A belt inside the robot's forearm keeps the hand pointing straight while the elbow bends. Please design the belt's small pulley.

It sits on a round post that the upper arm holds in the elbow's axis: 15 mm across and 14 mm long above a shoulder, which is z 0 and 15.97 mm across. The forearm swings round it by 190°, at up to 360°/s. With x running on along the upper arm, the folded forearm points to 120°. The wrist's pulley has 80 teeth, stands 200 mm away and must turn half as far as the forearm.

The belt is HTD 3M, 9 mm wide, and runs from z 1 to 10. A flanged idler keeps it in line. The fitter must be able to aim the hand by turning your pulley on the post to any angle, and then lock it.

The forearm leaves room from z −3 to 16 and out to a radius of 29 mm. The air is ISO class 2. Quantity: 20 a year.

Half the forearm's angle at an 80-tooth wheel asks for 40 teeth here, which makes the pulley 40 × 3 / π − 0.76 = 37.4 mm across. It is turned from aluminium 6061-T6 and anodised. The grooves are milled with an HTD 3M form cutter, which passes clear over the hub. Drilled ones would close in from 1.8 to 1.7 mm at the mouth, where the belt's teeth are widest.

The rim is 11 mm wide and gives the belt 1 mm to spare at each side. It has no flanges, because the idler guides the belt. A 28 mm hub extends the bore to 14 mm, the full length of the post's seat. The bore's lower lead-in is only 0.2 mm: it opens to 15.44 mm, which leaves a ring 0.265 mm wide to rest on the post's shoulder. With 0.5 mm, as at the top, it would open to 16.04 mm, and the pulley would slip 0.035 mm over the shoulder's edge.

The bore is 15.04 mm: it turns freely for aiming. One radial M4 set screw then locks it on the plain post at any angle. An 8 mm screw ends 15.5 mm from the axis and the grooves' floor lies at 17.5 mm, so the belt passes 2 mm over it. The screw stands at 120°: with the arm folded and the forearm's lid off it faces the wrist, and a short key reaches it between the belt's two runs.

CAD program (FreeCAD, mm):

```python
"""Post pulley."""

import math

import FreeCAD as App
import Part
from FreeCAD import Vector

UP = Vector(0, 0, 1)
DOWN = Vector(0, 0, -1)


def polar(radius, angle):
    return (radius * math.cos(math.radians(angle)), radius * math.sin(math.radians(angle)))


LEAD_IN = 0.5  # chamfer on seats and shaft ends
SHOULDER_LEAD_IN = 0.2  # at the bore's lower mouth, whose face rests on the post's shoulder
BELT_W = 9
HTD = 3


def pulley_d(teeth, pitch=HTD):
    """Over the teeth: the belt's cords lie 0.127 pitches further out."""
    return round(teeth * pitch / math.pi - 0.254 * pitch, 2)


ARM_FOLDED = 120
ARM_TEETH = (80, 40)
POST_SEAT = 15
SPIGOT_PLAY = 0.04
POST_SET_SCREW = 4  # loosened, it lets the hand be aimed or the pulley come off


def seat_bore(shape, d, length, at, way=UP, lead=LEAD_IN):
    """A bore with a lead-in at its mouth."""
    shape = shape.cut(Part.makeCylinder(d / 2, length, at, way))
    return shape.cut(Part.makeCone(d / 2 + lead, d / 2 - lead, 2 * lead, at, way))


def disc(d, zs):
    return Part.makeCylinder(d / 2, zs[1] - zs[0], Vector(0, 0, zs[0]))


def belt_grooves(teeth, zs, pitch=HTD):
    """Round-bottomed, for a toothed belt."""
    root, half = pulley_d(teeth, pitch) / 2 - 0.4 * pitch, 0.3 * pitch
    r = half - 0.05
    bend = r * (1 - math.sqrt(0.5))
    z = zs[0]

    low_side = Vector(root + r, -half, z)
    low_out = Vector(root + pitch, -half, z)
    high_out = Vector(root + pitch, half, z)
    high_side = Vector(root + r, half, z)
    high_root = Vector(root, half - r, z)
    low_root = Vector(root, r - half, z)

    edges = [
        Part.LineSegment(low_side, low_out).toShape(),
        Part.LineSegment(low_out, high_out).toShape(),
        Part.LineSegment(high_out, high_side).toShape(),
        Part.Arc(high_side, Vector(root + bend, half - bend, z), high_root).toShape(),
        Part.LineSegment(high_root, low_root).toShape(),
        Part.Arc(low_root, Vector(root + bend, bend - half, z), low_side).toShape(),
    ]
    groove = Part.Face(Part.Wire(edges)).extrude(Vector(0, 0, zs[1] - zs[0]))
    return [groove.rotated(Vector(0, 0, 0), UP, 360 * k / teeth) for k in range(teeth)]


hole = POST_SEAT + SPIGOT_PLAY

pulley = disc(pulley_d(ARM_TEETH[1]), (0, BELT_W + 2))
pulley = pulley.fuse(disc(28, (0, 14))).removeSplitter()
for z, way, lead in ((0, UP, SHOULDER_LEAD_IN), (14, DOWN, LEAD_IN)):
    pulley = seat_bore(pulley, hole, 14, Vector(0, 0, z), way, lead)
pulley = pulley.cut(belt_grooves(ARM_TEETH[1], (0, BELT_W + 2)))
pulley = pulley.cut(
    Part.makeCylinder(
        POST_SET_SCREW / 2,
        pulley_d(ARM_TEETH[1]),
        Vector(0, 0, BELT_W / 2 + 1),
        Vector(*polar(1, ARM_FOLDED), 0),
    )
)

result = pulley.removeSplitter()
Part.show(result)
```
